A toy robot's eye is a round dish on the front of its head, and must double as a gear in the kit's other models. Datum: the eye's centre and its back, which lies on the head.
- The head's peg, 4.2 mm across and 3.4 mm long, enters from behind, 10.6 mm from the centre.
- The eyebrow's peg, 4.2 mm with a 4.7 mm shoulder that stops 3.4 mm from the back, enters from the front at the same radius, 120 degrees round.
- The pupil's split pin, 3.75 mm with 4.3 mm barbs, snaps in from the front, 5.7 mm off centre. It sits low and outward on both eyes.
- As a gear: module 0.6, pitch diameter 31.2 mm, held by a split pin of its own at the centre of its back. Part of the head stands 5.5 mm behind that point.
- One design for left and right; 100,000 a year.

One moulding serves both sides because it has three peg holes, 120 degrees apart. Turned by 60 degrees, it still finds the head's peg and the brow's, and its pupil lands in the mirrored place.

The pitch diameter gives 31.2/0.6 = 52 teeth, on a rim 2.5 mm thick. In front of them the rim carries on to 5.7 mm as a tread with 30 shallow steps. The dish is hollowed to a 1.1 mm floor, which saves plastic and holds the piece on the mould's core. The walls are not even: just in front of the teeth the rim is 2.1 to 2.5 mm thick, about twice the floor, and may sink a little there.

The pegs are gripped by three crush ribs and a narrow land, 0.6 mm long. The rest of each hole is eased to 4.3 mm, which lowers the push, though it stays stiff. The split pin on the back is 5.4 mm long and just clears the head. ABS is springy enough for its prongs.

The model, in CadQuery:

```python
"""Eye gear. Its back on z = 0. Of its three holes one takes the head's peg and one the brow's."""

import math
import cadquery as cq

DRAFT, DEEP_DRAFT, SHUT_DRAFT = 1, 0.55, 2.3  # small pieces, deep walls, steel that shuts on steel
PLAY = 0.1
FLOAT = 0.05
LEAD = 0.3
SNUG = 0.05
CRUSH = 0.2
CRUSH_R = 0.4
PIN_D, PIN_SLIT, PIN_FLAT = 3.75, (0.9, 1), 1.6  # the slit widens from root to tip
BARB_D, BARB_W, BARB_L, BARB_CREST, BARB_RAMP = 4.3, 1.8, 1, 0.6, 35  # catch and crest under the tip; slope of the barb's back
BARB_REACH = 2.35
SOCKET_D, SOCKET_MOUTH = 3.9, 4.9
PEG_HOLE = 4.2
BODY_Z = 25
FINE_MODULE = 0.6
HUB_D = 6.4
EYE_TEETH = 52
EYE_T = 5.7
EYE_TEETH_T = 2.5
EYE_RIM, EYE_TREADS, EYE_TREAD, EYE_DISH, EYE_BOSS_H, EYE_FLOOR = 15.4, 30, 0.4, (13.3, 14.3), 4.4, 1.1
EYE_HOLES_R, EYE_BOSS_D, EYE_MOUTH, EYE_PIN_L = 10.6, 6.9, 1, 5.4
EYE_RELIEF = 2.8  # so far from the back the three holes are eased, and only their ribs grip
PUPIL_OFF = 5.7


def sin(degrees):
    return math.sin(math.radians(degrees))


def cos(degrees):
    return math.cos(math.radians(degrees))


def tan(degrees):
    return math.tan(math.radians(degrees))


def toward(start, distance, degrees):
    return start[0] + distance * cos(degrees), start[1] + distance * sin(degrees)


def symmetric(points):
    """A half outline, closed by its mirror image across the second axis."""
    return [*points, *[(-u, v) for u, v in points[::-1] if u]]


def inset(points, distance):
    """The corners of a counterclockwise outline whose sides have all moved in by distance."""
    corners = []
    for k, at in enumerate(points):
        u = (at - points[k - 1]).normalized()
        v = (points[(k + 1) % len(points)] - at).normalized()
        corners.append(at + cq.Vector(0, 0, 1).cross(u + v) * (distance / (1 + u.dot(v))))
    return corners


def frustum(near, far):
    """A solid with flat sides between two outlines of as many corners."""
    sides = [[near[k - 1], near[k], far[k], far[k - 1]] for k in range(len(near))]
    faces = [cq.Face.makeFromWires(cq.Wire.makePolygon(p, close=True)) for p in (near, far, *sides)]
    return cq.Workplane(obj=cq.Solid.makeSolid(cq.Shell.makeShell(faces)))


def turned(profile):
    """A profile of (radius, z) revolved about z."""
    return cq.Workplane("XZ").polyline(profile).close().revolve(360, (0, 0, 0), (0, 1, 0))


def rod(d, z0, z1, draft=0, mouth=0, tip=0):
    """A boss, peg or hole of diameter d at z0, drafted toward z1. mouth flares it at z0, tip chamfers it at z1."""
    way, r0, r1 = math.copysign(1, z1 - z0), d / 2, d / 2 - abs(z1 - z0) * tan(draft)
    start = [(r0 + mouth, z0), (r0, z0 + way * mouth)] if mouth else [(r0, z0)]
    end = [(r1, z1 - way * tip), (r1 - tip, z1)] if tip else [(r1, z1)]
    return turned([(0, z0), *start, *end, (0, z1)])


def behind_barbs(length):
    """All that lies under the ramps on the backs of a split pin's barbs. The socket's edge meets them BARB_L under the tip."""
    edge = math.sqrt(SOCKET_D ** 2 - BARB_W ** 2) / 2
    ramp = [(x, length - BARB_L + (x - edge) * tan(BARB_RAMP)) for x in (0, BARB_D)]
    return cq.Workplane("XZ").polyline(symmetric([*ramp, (BARB_D, -BODY_Z)])).close().extrude(BARB_D, both=True)


def split_pin(length, slit=PIN_SLIT, d=PIN_D):
    """Stands on z = 0. Its two prongs spring along x. The barbs are ramped both ways, so the kit comes apart again by hand."""
    root, tip = slit
    gap = symmetric([(root / 2 - LEAD, 0), (root / 2, LEAD), (tip / 2, length)])
    return (
        turned([(0, 0), (BARB_D / 2, 0), (BARB_D / 2, length - BARB_CREST), (PIN_D / 2 - 0.15, length), (0, length)])
        .intersect(cq.Workplane("XY").rect(2 * BARB_D, BARB_W).extrude(length))
        .cut(behind_barbs(length))
        .union(rod(d, 0, length, DEEP_DRAFT, tip=0.2 + (d - PIN_D) / 2))
        .cut(cq.Workplane("XZ").polyline(gap).close().extrude(d, both=True))
    )


def barb_windows(depth, length, reach=BARB_REACH):
    """The two windows under a split pin's barbs, down to depth below its foot."""
    half = BARB_W / 2 + FLOAT
    top = length - BARB_CREST
    deep, shut = (top + depth) * tan(DEEP_DRAFT), (top + depth) * tan(SHUT_DRAFT)
    x0, x1, y1 = PIN_FLAT - deep, reach + shut, half + shut
    window = frustum(
        [(PIN_FLAT, -half, top), (reach, -half, top), (reach, half, top), (PIN_FLAT, half, top)],
        [(x0, -y1, -depth), (x1, -y1, -depth), (x1, y1, -depth), (x0, y1, -depth)],
    )
    return window.union(window.rotate((0, 0, 0), (0, 0, 1), 180)).intersect(behind_barbs(length))


def gear_outline(module, teeth, tip=1, depth=1.25, thinned=0.05):
    """Involute teeth of 20 degrees, the first on +x. Each is thinned by half the backlash."""
    pitch = module * teeth / 2
    base, top, root = pitch * cos(20), pitch + module * tip, pitch - module * depth
    middle = (root + top) / 2
    on_pitch = (module * math.pi / 2 - thinned) / (2 * pitch) + tan(20) - math.radians(20)

    def flank(r, tooth, side):
        pressure = math.acos(base / r)
        return toward((0, 0), r, 360 * tooth / teeth + side * math.degrees(on_pitch - math.tan(pressure) + pressure))

    outline = cq.Workplane("XY").moveTo(*flank(root, 0, -1))
    for k in range(teeth):
        outline = (
            outline.threePointArc(flank(middle, k, -1), flank(top, k, -1))
            .lineTo(*flank(top, k, 1))
            .threePointArc(flank(middle, k, 1), flank(root, k, 1))
            .lineTo(*flank(root, k + 1, -1))
        )
    return outline.close()


EYE_PIN = cq.Location((0, 0, 0), (1, 0, 0), 180) * cq.Location((0, 0, 0), (0, 0, 1), 150)  # on the eye's back
PUPIL_AT = toward((0, 0), PUPIL_OFF, -60)
HOLES_AT = [toward((0, 0), EYE_HOLES_R, 120 * k) for k in range(3)]

# toothed disc and treaded rim
eye = gear_outline(FINE_MODULE, EYE_TEETH).extrude(EYE_TEETH_T)
tread = [cq.Vector(*toward((0, 0), r, 360 * (k + part) / EYE_TREADS), EYE_TEETH_T)
         for k in range(EYE_TREADS) for r, part in ((EYE_RIM + EYE_TREAD, 0), (EYE_RIM, 0.85))]
rim_h = EYE_T - EYE_TEETH_T
eye = eye.union(frustum(tread, [p + cq.Vector(0, 0, rim_h) for p in inset(tread, rim_h * tan(DEEP_DRAFT))]))

# dish, with the bosses left standing
dish = rod(2 * EYE_DISH[1], EYE_T, EYE_BOSS_H, DRAFT).union(rod(2 * EYE_DISH[0], EYE_BOSS_H, EYE_FLOOR, DRAFT))
for x, y in HOLES_AT:
    dish = dish.cut(rod(EYE_BOSS_D, EYE_BOSS_H, 0, -DRAFT).translate((x, y, 0)))
dish = dish.cut(rod(HUB_D, EYE_BOSS_H, 0, -DRAFT).translate((*PUPIL_AT, 0)))
eye = eye.cut(dish)

# three holes; their crush ribs flatten on a peg or stud, and take up the moulds' scatter
holes = cq.Workplane("XY").pushPoints(HOLES_AT)
ribs_at = [toward(hole, (PEG_HOLE - CRUSH) / 2 + CRUSH_R, 120 * k) for hole in HOLES_AT for k in range(3)]
mouths = cq.Workplane("XY", origin=(0, 0, EYE_BOSS_H - EYE_MOUTH)).pushPoints(HOLES_AT)
eye = (
    eye.cut(holes.circle((PEG_HOLE - SNUG) / 2).extrude(EYE_BOSS_H))
    .cut(holes.circle((PEG_HOLE + PLAY) / 2).extrude(EYE_RELIEF))
    .union(cq.Workplane("XY").pushPoints(ribs_at).circle(CRUSH_R).extrude(EYE_BOSS_H - EYE_MOUTH))
    .cut(mouths.circle(SOCKET_MOUTH / 2).extrude(EYE_MOUTH))
)

# the stepped hole for the pupil's split pin
eye = (
    eye.cut(rod(SOCKET_D + FLOAT, EYE_BOSS_H, 1.5, DEEP_DRAFT, mouth=LEAD).translate((*PUPIL_AT, 0)))
    .cut(rod(SOCKET_MOUTH, 1.5, 0, -DRAFT).translate((*PUPIL_AT, 0)))
)

# split pin on the back
eye = (
    eye.union(cq.Workplane(obj=split_pin(EYE_PIN_L).val().moved(EYE_PIN)))
    .cut(cq.Workplane(obj=barb_windows(EYE_FLOOR + PLAY, EYE_PIN_L).val().moved(EYE_PIN)))
)

result = eye
```
